Our valve actuator reads its own position with a potentiometer. I need the gear on the output shaft that drives it. While the shaft makes its 90° stroke, the potentiometer must turn 210°.

The potentiometer carries a nylon pinion: module 1, 18 teeth, 20° pressure angle, 4 mm wide. Its axis is 30 mm from the shaft's.

The shaft is 9.97 mm in diameter. From a step upwards it has a flat 3.5 mm from the axis. Your gear rests on that step, level with the pinion, and a circlip sits 4.2 mm above the step. A circuit board at the same height has its edge 25 mm from the shaft's axis.

The load is only the potentiometer's friction, but any play between gear and shaft shows up as a position error. It runs dry in an enclosure that can be damp, cold or hot. Quantity: 3,000 a year.

**Ratio.** 18 × 210 / 90 gives 42 teeth, and at module 1 the pair then fits the 30 mm centres exactly. The tips reach 22 mm, 3 mm clear of the board.

**Material.** The gear is moulded in acetal. It runs dry against nylon, and it takes up little water, so damp hardly changes its size.

**Hold on the shaft.** The D-shaped bore is 0.08 mm smaller than the shaft, and its flat 0.04 mm closer to the axis. The gear is pressed on and has no play to upset the reading. At 4 mm wide it leaves the circlip 0.2 mm.

**Teeth.** They are thinned by 0.15 mm so that the pair cannot bind when warm. Its share of the play is 0.15 / 21 rad = 0.4°.

**Section.** A ring-shaped recess in one face leaves a 2 mm web between hub and rim. This avoids a solid 4 mm disc, which would sink and warp.

CAD program (CadQuery, mm):

```python
"""Feedback gear."""

from math import acos, cos, degrees, pi, radians, sin, sqrt, tan
import cadquery as cq


def polar(r, angle):
    return r * cos(radians(angle)), r * sin(radians(angle))


SHAFT_D = 9.97
SHAFT_FLAT = 3.5
FEEDBACK_W = 4
FEEDBACK_N = 42


def teeth(module, count, backlash, tip=1, root=1.25):
    """Section of a 20 degree involute gear, with a tooth on +x."""
    r, pressure = module * count / 2, radians(20)
    base, low, high = r * cos(pressure), r - root * module, r + tip * module
    involute = lambda radius: tan(a := acos(min(base / radius, 1))) - a
    half = lambda radius: degrees(pi / 2 / count - backlash / 2 / r + involute(r) - involute(radius))
    flank = [max(base, low) + (high - max(base, low)) * (k / 4) ** 1.5 for k in range(5)]

    section = cq.Workplane("XY").moveTo(*polar(flank[0], -half(flank[0])))
    for k in range(count):
        middle = 360 * k / count
        rising = [polar(f, middle - half(f)) for f in flank]
        falling = [polar(f, middle + half(f)) for f in reversed(flank)]
        section = (
            section.spline(rising[1:], includeCurrent=True)
            .threePointArc(polar(high, middle), falling[0])
            .spline(falling[1:], includeCurrent=True)
            .threePointArc(
                polar(low, middle + 180 / count),
                polar(low, middle + 360 / count - half(low)),
            )
        )
    return section.close()


def d_hole(d, flat):
    y = sqrt((d / 2) ** 2 - flat**2)
    return cq.Workplane("XY").moveTo(flat, -y).threePointArc((-d / 2, 0), (flat, y)).close()


recess = (
    cq.Workplane("XZ")
    .polyline([(8, 2), (17, 2), (17.3, FEEDBACK_W), (7.7, FEEDBACK_W)])
    .close()
    .revolve(360, (0, 0, 0), (0, 1, 0))
)

result = (
    teeth(1, FEEDBACK_N, 0.15)
    .extrude(FEEDBACK_W)
    .cut(recess)
    .cut(d_hole(SHAFT_D - 0.08, SHAFT_FLAT - 0.04).extrude(FEEDBACK_W))
)
```
